Each cleaning disc of a window robot is turned by a final gear at 19 rpm, with 1.4 N m rated and 2.3 N m at the current limit, both ways. An acetal pinion drives it at 35 mm centres: 10 teeth of module 1, 20° pressure angle, shifted +0.42, with teeth from z 23.4 to 31 mm. A worm wheel on the same part, 40 mm across, overhangs the gear from z 31. The gear must reduce 6 to 1. It sits on a 7.96 mm steel shaft with two flats 6.2 mm apart that start at z 22.2, just above a bush that ends at z 22; a 12 mm clip lies at z 31.1. The gear case is closed and greased. Two go into each robot, so 200,000 a year.

Six to one on a 10-tooth pinion means 60 teeth, shifted by -0.42 to keep the 35 mm centres.

The shaft's flats are the hardest-loaded place. They are 5 mm wide and engage over 7.9 mm, so 2.3 N m gives 6 x 2300/(5² x 7.9) = 70 MPa at their corners. That calls for glass-filled nylon. The teeth see only 2.3/0.030 = 77 N.

The hub is 8.8 mm long, more than the 7.5 mm teeth, and fills the space between the bush and the clip with 0.3 mm to spare. A chamfer in the bore leads the shaft in.

Moulded teeth need even walls to stay round. The body is therefore a 2.2 mm web with six ribs, inside a rim about 2.5 mm thick below the teeth. The gate stands on a small pad 7.5 mm from the axis, where its mark can't touch the clip.

The part in build123d (millimetres):

```python
"""Output gear."""

import math
from build123d import *

DRAFT = 1
SEAT_DRAFT = 0.6  # default for pegs(); this part's ribs and bore have none
GEAR_MODULE = 1
GEAR_TEETH = 60
PINION_SHIFT = 0.42
PRESSURE_ANGLE = 20
WHEEL_ANGLE = 43.5
GEAR_HUB_Z, GEAR_Z, GEAR_TOP, GEAR_HUB_TOP = 22.2, 23.1, 30.6, 31
GEAR_GATE_AT, GEAR_GATE_D = (7.5, 0), 3
SHAFT_D = 7.96
SHAFT_FLATS = 6.2
ON_BASE = (Align.CENTER, Align.CENTER, Align.MIN)
CENTRE = [(0, 0)]
CUT = Mode.SUBTRACT


def lean(height, draft=DRAFT):
    return abs(height) * math.tan(math.radians(draft))


def pegs(places, z0, z1, d, draft=SEAT_DRAFT, mode=Mode.ADD):
    """Round bosses or holes, d across at z0 and narrowing toward z1."""
    ends = [d / 2, d / 2 - lean(z1 - z0, draft)][::1 if z1 > z0 else -1]
    with Locations(*[(x, y, min(z0, z1)) for x, y in places]):
        if draft:
            Cone(*ends, abs(z1 - z0), align=ON_BASE, mode=mode)
        else:
            Cylinder(d / 2, abs(z1 - z0), align=ON_BASE, mode=mode)


def turned(points, places=CENTRE, mode=Mode.ADD):
    """A profile of (radius, z) points, revolved at each place."""
    for x, y in places:
        profile = Face(Wire.make_polygon([(x + r, y, z) for r, z in points]))
        revolve(profile, Axis((x, y, 0), (0, 0, 1)), mode=mode)


def ring(inner, outer, z0, z1, places=CENTRE, draft=0, mode=Mode.ADD):
    """A round wall between two radii at z0, thinning toward z1."""
    less = lean(z1 - z0, draft)
    turned([(inner, z0), (outer, z0), (outer - less, z1), (inner + less, z1)], places, mode)


def teeth(z, module, count, shift, backlash, stub=0):
    """An involute gear's outline, with a tooth on +x; stub comes off the tips."""
    angle = math.radians(PRESSURE_ANGLE)
    pitch = module * count / 2
    base, tip, root = pitch * math.cos(angle), pitch + module * (1 + shift) - stub, pitch - module * (1.25 - shift)
    involute = lambda a: math.tan(a) - a
    half = lambda r: (math.pi / 2 + 2 * shift * math.tan(angle) - backlash / module) / count + involute(angle) - involute(math.acos(min(base / r, 1)))
    at = lambda r, a: Vector(r * math.cos(a), r * math.sin(a), z)
    low = max(base, root)
    radii = [low + (tip - low) * k / 4 for k in range(5)]
    edges = []
    for k in range(count):
        a, step = k * math.tau / count, math.tau / count
        edges += [Edge.make_spline([at(r, a - half(r)) for r in radii]), Edge.make_three_point_arc(at(tip, a - half(tip)), at(tip, a), at(tip, a + half(tip))),
                  Edge.make_spline([at(r, a + half(r)) for r in radii[::-1]]),
                  Edge.make_three_point_arc(at(root, a + half(low)), at(root, a + step / 2), at(root, a + step - half(low)))]
        if root < base:
            edges += [Edge.make_line(at(root, a + s * half(low)), at(low, a + s * half(low))) for s in (1, -1)]
    return Face(Wire(edges))


middle, rim = (GEAR_Z + GEAR_TOP) / 2, 25.8
with BuildPart() as gear:
    extrude(teeth(GEAR_Z, GEAR_MODULE, GEAR_TEETH, -PINION_SHIFT, 0.1).rotate(Axis.Z, WHEEL_ANGLE), GEAR_TOP - GEAR_Z, dir=(0, 0, 1))
    ring(7, rim, GEAR_TOP, middle + 1.1, draft=2, mode=CUT)
    ring(7, rim, GEAR_Z, middle - 1.1, draft=2, mode=CUT)
    with Locations((0, 0, middle)):
        for way in (0, 60, 120):
            Box(2 * rim + 1, 1.5, GEAR_TOP - GEAR_Z - 1.5, rotation=(0, 0, way))
    pegs(CENTRE, GEAR_HUB_Z, GEAR_HUB_TOP, 13, 0)
    pegs([GEAR_GATE_AT], middle, GEAR_HUB_TOP, GEAR_GATE_D, 2)  # the gate's pad, outside the shaft's clip
    with BuildSketch(Plane.XY.offset(GEAR_HUB_Z)):
        Circle(SHAFT_D / 2 + 0.05)
        Rectangle(SHAFT_FLATS + 0.08, 2 * SHAFT_D, mode=Mode.INTERSECT)
    extrude(amount=GEAR_HUB_TOP - GEAR_HUB_Z, mode=CUT)
    turned([(0, GEAR_HUB_Z), (SHAFT_D / 2 + 0.3, GEAR_HUB_Z), (SHAFT_FLATS / 2 - 0.1, GEAR_HUB_Z + 0.9), (0, GEAR_HUB_Z + 0.9)], mode=CUT)  # lead-in

result = gear.part
```
